This housing closes a servo motor's rear and carries its bearing, brake, encoder and connectors. Places are mm rearward from the joint face, angles anticlockwise from the right, seen from behind. It centres in an 87.5 bore under M5 bolts at (±42, 25) and (±25, −42). A 40 bearing floats from −8 to +4, then a 2 mm wave spring; the brake hangs at −10.5 on M4 screws at radius 37 (0°, 120°, 240°), its 39.98 pilot 1.5 mm deep in the bearing's bore; the encoder's M3 screws sit at +11, radius 32.5 (150°, 330°); the cover's 82 pilot enters at +34.5, its 2.9 tapping screws at radius 47 (50°, 130°, 209°, 331°). Two connectors, each on M3 screws in a 22.6 square round an 18 mm way for its wires, sit at +18.5, 20.5 either side and 47.5 up. Seven leads pass a 26 x 12 grommet at radius 33.5, 60°. An M3 earth screw sits on bare metal at +4, radius 32, 24°; the joint faces stay unpainted, to bond the other shells. Loads: 16 N m from the brake, 105 N at the bearing; 100 °C, IP50, 6,000 a year.

The flat for the connectors makes this a heavy casting: about 8 mm of metal over the encoder's room at the middle, and over 20 mm at the outer screws. Pressure die casting tends to trap gas in such sections, just where threads and O-ring seats are cut, so I use A356 in a gravity die with about 1 mm of stock on the turned faces.

A 4.5 mm wall carries the bearing boss and parts the brake from the encoder. The seat is bored to 40.02 mm so that the outer ring can float, and a 2.5 mm lip behind it backs the wave spring. Three pads put the brake's face 6 mm off the wall; 16 N m at 37 mm is only about 430 N over three screws.

The spigot is 87.44 mm, with a groove that squeezes a 1.5 mm O-ring by 21 %. The cover's bore has a 20° lead-in for its own ring. At the 6.3 mm depth of the other M3 holes, the two connector screw holes nearest the middle and the cover would leave only 0.3 mm of metal to that ring's groove, and a drill that runs 0.2 mm deep and 0.3 mm toward the cover would break through. So I drill all eight connector holes 5.5 mm deep and thread them with a bottoming tap: that leaves 0.9 mm, and 4.7 mm of full thread for screws that reach only 4.5 mm in.

The part in CadQuery (millimetres):

```python
"""Rear housing. z runs rearward along the shaft from the motor's mounting face, so the joint face is at z = 180; y is up."""

import math
import cadquery as cq

FLANGE = 98.3
BODY_HALF, JOINT = 47.5, 180
FLUTE, FLUTE_R = 31, 8
BORE = 87.5
TIE_OUT = 42
TIE_ASIDE = 25
TIE_HOLE = 5.5
TIE_BOLTS = [(TIE_OUT, TIE_ASIDE), (-TIE_OUT, TIE_ASIDE), (-TIE_ASIDE, -TIE_OUT), (TIE_ASIDE, -TIE_OUT)]
TIE_SEAT = (9.5, 0.5)
DRAFT = 1.5
FILLET = 1.5
STOCK = 1.05
SPIGOT_D = BORE - 0.06
SPIGOT_L = 4.5
GLAND_DEPTH = 1.15
COVER_GLAND = 1.05
GLAND_W = 2
REAR_END, LUG_T = 214.5, 3.2
REAR_FRONT = dict(deck=35.2, barrel=44.3, side=47.1, ledge=19.4, ridge=29.5, foot=-30.6, keel=17.5, inset=0.9)
REAR_BACK = dict(deck=34.5, barrel=43.7, side=45.3, ledge=18, ridge=28, foot=-28.6, keel=16, inset=0.1)
SIDE_STEP = -18  # under it the side pad is set in, by a step that runs out toward the cover
WALL_T, ROOM_R, PAD_H, PAD_D = 4.5, 38.7, 6, 8
WALL_AT = JOINT - SPIGOT_L
REAR_BEARING, REAR_AT, WAVE_L = (17, 40, 12), 172, 2  # bearing 6203
REAR_SEAT = REAR_BEARING[1] + 0.02  # G7, for the outer ring to float
BOSS_D, LIP_D, LIP_T = 49, 31, 2.5
LEAD_ANGLE, WINDOW_AT, WINDOW = 60, 33.5, (26, 12)  # the way of the leads through the wall
RING_LEAD = (0.45, 1.2)  # 20 degree lead-in for the cover's O-ring
EARTH_AT, EARTH_H = (32, 24), 4  # radius and angle
M3_TAP = (5.3, 2.5, 6.3)
DECK_TAP = (4.7, 2.5, 5.5)  # for a bottoming tap: two of these holes end close to the cover's O-ring groove
COVER_HOLE = (2.3, 9)
BRAKE_END = WALL_AT - PAD_H
BRAKE_SCREW_R = 37
M4_CLEAR = 4.3
M4_SEAT = 7.6
TETHER_R = 32.5
TETHER_ANGLE = 150
TETHER_AT = 191
COVER_PILOT_D, COVER_PILOT_L = 82, 6
COVER_SCREW_R, COVER_SCREW_ANGLES = 47, (50, 130, 209, 331)
SWIVEL_AT, SWIVEL_ASIDE = 198.5, 20.5
BASE_HOLES = 22.6
WIRE_WAY = 18
WIRE_WAY_DEPTH = 22


def polar(r, angle):
    return r * math.cos(math.radians(angle)), r * math.sin(math.radians(angle))


def level(z):
    return cq.Workplane("XY", origin=(0, 0, z))


def mirrored(half):
    """The corners of an outline that is symmetric about y, from those of its right half."""
    return half + [(-x, *rest) for x, *rest in reversed(half) if x]


def outline(workplane, corners):
    """A closed wire on the workplane from corners (x, y) or (x, y, radius)."""
    points = [cq.Vector(c[0], c[1], 0) for c in corners]
    last = None
    for k, (corner, here) in enumerate(zip(corners, points)):
        radius = corner[2] if len(corner) > 2 else 0
        back, on = (points[k - 1] - here).normalized(), (points[(k + 1) % len(points)] - here).normalized()
        half = back.getAngle(on) / 2
        reach = radius / math.tan(half)
        start, end = here + back * reach, here + on * reach
        if last is None:
            workplane = workplane.moveTo(start.x, start.y)
        elif (start - last).Length > 1e-6:
            workplane = workplane.lineTo(start.x, start.y)
        if radius:
            crown = here + (back + on).normalized() * (radius * (1 / math.sin(half) - 1))
            workplane = workplane.threePointArc((crown.x, crown.y), (end.x, end.y))
        last = end
    return workplane.close()


def lofted(*sections):
    """A ruled solid through sections (z, corners)."""
    return cq.Solid.makeLoft([outline(level(z), corners).val() for z, corners in sections], True)


def turned(profile):
    """A profile of corners (r, z) or (r, z, radius), revolved about z."""
    return outline(cq.Workplane("XZ"), profile).revolve(360, (0, 0, 0), (0, 1, 0))


def drilled(d, depth, drill_d=None, drill_depth=None, point=140):
    """A blind hole down from z = 0: d to depth, then the drill's own diameter and point."""
    drill_d, drill_depth = drill_d or d, drill_depth or depth
    tip = drill_depth + drill_d / 2 / math.tan(math.radians(point / 2))
    step = [(drill_d / 2, -depth), (drill_d / 2, -drill_depth)] if drill_d < d else []
    return turned([(0, 0), (d / 2, 0), (d / 2, -depth), *step, (0, -tip)])


def lean(depth, angle=1):
    return depth * math.tan(math.radians(angle))


def spigot_gland(root, way):
    """From the shoulder at root along the spigot: its O-ring groove and lead-in, as (r, z)."""
    r, tip = SPIGOT_D / 2, root + way * SPIGOT_L
    return [(r - GLAND_DEPTH, root), (r - GLAND_DEPTH, root + way * GLAND_W), (r, root + way * GLAND_W), (r, tip - way * 0.5), (r - 0.5, tip)]


def rear_corners(top, bottom, deck, barrel, side, ledge, ridge, foot, keel, inset):
    """Keel, lower scallop, stepped side pad, cove under the tie bolt, barrel and deck."""
    def follow(start, end):
        return *polar(barrel / math.cos(math.radians(end - start) / 2), (start + end) / 2), 0.55 * barrel

    low, high = math.degrees(math.asin(foot / barrel)) - 1, math.degrees(math.acos(deck / barrel))
    shoulder = -math.degrees(math.acos((keel + 1) / barrel))
    return mirrored([(keel, bottom, 2), (*polar(barrel, shoulder), 1.5), follow(shoulder, low), (*polar(barrel, low), 2), (side - inset, foot, 3),
                     (side - inset, SIDE_STEP - 0.8), (side, SIDE_STEP), (side, ledge - 0.4, 1.5), (polar(barrel, ridge)[0] + 1.2, ledge, 1.2), (*polar(barrel, ridge), 1.5), follow(ridge, high), (*polar(barrel, high), 2), (deck, top, 1.5)])


def lug_corners(deck, draft=0):
    """The lugs' outline, drawn in all round by the draft."""
    half, d = REAR_FRONT["deck"], draft
    return mirrored([(FLUTE - d, d - BODY_HALF, 3 - d), (FLUTE - d, d - FLUTE, FLUTE_R + d), (BODY_HALF - d, d - FLUTE, 1.2 - d),
                     (BODY_HALF - d, FLUTE - d, 1.2 - d), (half - d, FLUTE - d, 3 + d), (half - d, deck - d, 1.5 - d)])


def rear_casting():
    floor, parting, pads = WALL_AT + WALL_T, JOINT + LUG_T, BRAKE_END - STOCK
    seat, lip, spigot = REAR_BEARING[1] / 2 - STOCK, REAR_AT + REAR_BEARING[2] + WAVE_L, SPIGOT_D / 2 + STOCK
    deck, end = BODY_HALF + STOCK + lean(REAR_END - parting, 1), REAR_END + STOCK
    slope, lug = lean(end - parting, 1), LUG_T + STOCK
    part = (
        cq.Workplane(obj=lofted((parting - lug, lug_corners(deck, lean(lug, DRAFT))), (parting, lug_corners(deck))))
        .union(lofted((parting, rear_corners(deck, 0.3 - BODY_HALF, **REAR_FRONT)),
                      (end, rear_corners(deck - slope, 0.3 + slope - BODY_HALF, **REAR_BACK))))
        .union(turned([(0, pads), (BOSS_D / 2 - 0.4, pads), (BOSS_D / 2, WALL_AT, FILLET), (spigot, WALL_AT), (spigot + 0.2, JOINT), (0, JOINT)]))
        # Encoder room, round the bearing boss
        .cut(turned([(0, lip + LIP_T), (BOSS_D / 2 - 0.4, lip + LIP_T, 1), (BOSS_D / 2, floor, FILLET), (ROOM_R, floor, FILLET), (COVER_PILOT_D / 2 - STOCK, end), (0, end)]))
        .cut(turned([(0, pads), (seat, pads), (seat - 0.5, lip - STOCK, FILLET), (LIP_D / 2, lip - STOCK), (LIP_D / 2 - 0.2, lip + LIP_T), (0, lip + LIP_T)]))
    )
    # Pads for the brake, posts for the encoder's screws, boss for the earth screw
    for angle in (0, 120, 240):
        part = part.union(cq.Solid.makeCone(PAD_D / 2, PAD_D / 2 + 0.3, WALL_AT - pads, cq.Vector(*polar(BRAKE_SCREW_R, angle), pads)))
    for angle in (TETHER_ANGLE, TETHER_ANGLE + 180):
        part = part.union(cq.Solid.makeCone(PAD_D / 2, PAD_D / 2 - 0.5, TETHER_AT + STOCK - floor, cq.Vector(*polar(TETHER_R, angle), floor)))
    return part.union(cq.Solid.makeCone(PAD_D / 2 + 0.3, PAD_D / 2, EARTH_H + STOCK, cq.Vector(*polar(*EARTH_AT), floor)))


def deck_screws():
    return [(side * SWIVEL_ASIDE + a * BASE_HOLES / 2, SWIVEL_AT + b * BASE_HOLES / 2) for side in (1, -1) for a in (1, -1) for b in (1, -1)]


def cover_seat():
    """(r, z) from the cover face: lead-in, O-ring seat and pilot bore."""
    pilot, (wide, long) = COVER_PILOT_D / 2, RING_LEAD
    gland, floor = pilot + COVER_GLAND, REAR_END - long - GLAND_W
    return [(gland + wide, REAR_END), (gland, REAR_END - long), (gland, floor), (pilot, floor), (pilot, REAR_END - COVER_PILOT_L - 1)]


far, seat, lip, pads = FLANGE, REAR_SEAT / 2, REAR_AT + REAR_BEARING[2] + WAVE_L, BRAKE_SCREW_R + PAD_D / 2 + 1
part = (
    rear_casting()
    # Joint face, spigot, brake pads and bearing seat
    .cut(turned([(far, JOINT), *spigot_gland(JOINT, -1), (pads, WALL_AT), (pads, BRAKE_END), (seat + 0.3, BRAKE_END), (seat, BRAKE_END + 0.3), (seat, lip),
                 (0, lip), (0, BRAKE_END - 2), (far, BRAKE_END - 2)]))
    .cut(turned([(far, REAR_END), *cover_seat(), (0, cover_seat()[-1][1]), (0, REAR_END + 2), (far, REAR_END + 2)]))
    .cut(level(WALL_AT).center(*polar(WINDOW_AT, LEAD_ANGLE)).slot2D(*WINDOW, LEAD_ANGLE + 90).extrude(REAR_END - WALL_AT))
    .cut(cq.Workplane("XY", origin=(0, BODY_HALF + 2, SWIVEL_AT)).box(far, 4, far))
    .cut(level(JOINT).pushPoints(TIE_BOLTS).circle(TIE_HOLE / 2).extrude(LUG_T))
    .cut(level(JOINT + LUG_T - TIE_SEAT[1]).pushPoints(TIE_BOLTS).circle(TIE_SEAT[0] / 2).extrude(REAR_END - JOINT))
    .cut(level(WALL_AT).polarArray(BRAKE_SCREW_R, 0, 360, 3).circle(M4_CLEAR / 2).extrude(1.5 * WALL_T, both=True))
    .cut(level(WALL_AT + WALL_T).polarArray(BRAKE_SCREW_R, 0, 360, 3).circle(M4_SEAT / 2).extrude(REAR_END - JOINT))
)
for (x, y), z in (*[(polar(TETHER_R, TETHER_ANGLE + a), TETHER_AT) for a in (0, 180)], (polar(*EARTH_AT), WALL_AT + WALL_T + EARTH_H)):
    part = part.cut(level(z).center(x, y).circle(PAD_D / 2 + 1).extrude(2 * STOCK))
    part = part.cut(drilled(3, *M3_TAP).translate((x, y, z)))
for a in COVER_SCREW_ANGLES:
    part = part.cut(drilled(*COVER_HOLE).translate((*polar(COVER_SCREW_R, a), REAR_END)))
for x, z in deck_screws():
    part = part.cut(drilled(3, *DECK_TAP).rotate((0, 0, 0), (1, 0, 0), -90).translate((x, BODY_HALF, z)))
part = part.cut(
    cq.Workplane("XZ", origin=(0, BODY_HALF, 0))
    .pushPoints([(side * SWIVEL_ASIDE, SWIVEL_AT) for side in (1, -1)])
    .circle(WIRE_WAY / 2)
    .extrude(WIRE_WAY_DEPTH)
)

result = part
```
